At each end of an indoor bus plug an M5 screw lifts a nut, which swings two hooks under the duct's edges; this part holds the screw and backs the hooks' pivots on the end wall. Measured from the middle of that wall's outer face, at the box's underside, the screw stands upright 8.5 mm out, its head 42 mm up and pressing down with 1 kN; the nut's 6 mm peg, which needs guiding, starts 8 mm up and rises 19 mm until a lock nut on the screw stops it. The hooks turn on rivets with 10 mm tails at ±76 mm, 17 mm up, each pulled down with 1.6 kN, while their inner ends, 13 to 20 mm out, rise to 37 mm in the middle; 6,000 a year.

Screw, nut and both pivots must keep their places relative to each other, so one piece carries them all: 2 mm S355, 170 mm wide, blanked in a compound die, bent twice and zinc plated.

The back lies on the wall and shares the hook rivets with it. Its 6.3 mm slot guides the nut's peg. The slot's lower end stops the nut at 8 mm, and its upper end leaves 1.5 mm to spare, so the lock nut stops it there.

The top is a shelf for the screw's head, with a 9 mm lip that stiffens its edge. The lip hangs down to 33 mm, where the hooks' raised ends would strike it, so it is cut away over the middle 56 mm, and the shelf is 13 mm deep there.

The 5.5 mm screw hole has its edge less than 2 mm from the bend. Punched in the flat, it would be pulled out of round, so it is drilled after forming.

The part in build123d (millimetres):

```python
"""Clamp bracket, as seen from outside the box: x across, y up from the box's underside, z out from the wall's outer face."""

from build123d import *

PLATE = 2
M5_HOLE = 5.5
TAIL_D = 6
CLAMP_HALF, CLAMP_TOP, CLAMP_REACH = 85, 42, 17
HOOK_X = 76
HOOK_Z = 17
POST_HOLE = 10.4
NUT_Z = 8
NUT_D = 13
SCREW_OUT = 8.5
LOCK_NUT_Z, LOCK_NUT_H = CLAMP_TOP - PLATE - 0.2, 6.2
NUT_TRAVEL = LOCK_NUT_Z - LOCK_NUT_H - NUT_D / 2 - NUT_Z  # the nut's rise; the hooks grip a duct edge 20 thick with 3 of this rise to spare


def bent(t, *points, radius=None):
    """Section of a bent sheet from the corners of its middle line; the inside radius is t unless given."""
    with BuildLine() as middle:
        FilletPolyline(*points, radius=radius or 1.5 * t)
    skin = middle.wire().offset_2d(t / 2, side=Side.LEFT, closed=False)
    other = middle.wire().offset_2d(t / 2, side=Side.RIGHT, closed=False)
    ends = [Edge.make_line(skin @ u, min(other @ 0, other @ 1, key=lambda p: (p - skin @ u).length)) for u in (0, 1)]
    face = Face(Wire([*skin.edges(), *other.edges(), *ends]))
    return face if face.normal_at().Z > 0 else -face


top, mid = CLAMP_TOP - PLATE / 2, PLATE / 2
with BuildPart() as bracket:
    with BuildSketch(Plane.YZ):
        add(bent(PLATE, (0, mid), (top, mid), (top, CLAMP_REACH - mid), (CLAMP_TOP - 9, CLAMP_REACH - mid)))
    extrude(amount=CLAMP_HALF, both=True)
    with BuildSketch(Plane.XZ.offset(-CLAMP_TOP)):  # the lip is cut away for the screw and the hooks' ends
        with Locations((0, CLAMP_REACH)):
            Rectangle(56, 4 * PLATE)
    extrude(amount=10, mode=Mode.SUBTRACT)
    with BuildSketch():
        with Locations((-HOOK_X, HOOK_Z), (HOOK_X, HOOK_Z)):
            Circle(POST_HOLE / 2)
        with Locations((0, NUT_Z + (NUT_TRAVEL + 1.5) / 2)):
            SlotOverall(NUT_TRAVEL + 1.5 + TAIL_D, TAIL_D + 0.3, rotation=90)  # guides the draw nut
    extrude(amount=PLATE, mode=Mode.SUBTRACT)
    with Locations(Plane.XZ):
        with Locations((0, SCREW_OUT)):
            Hole(M5_HOLE / 2)

result = bracket.part
```
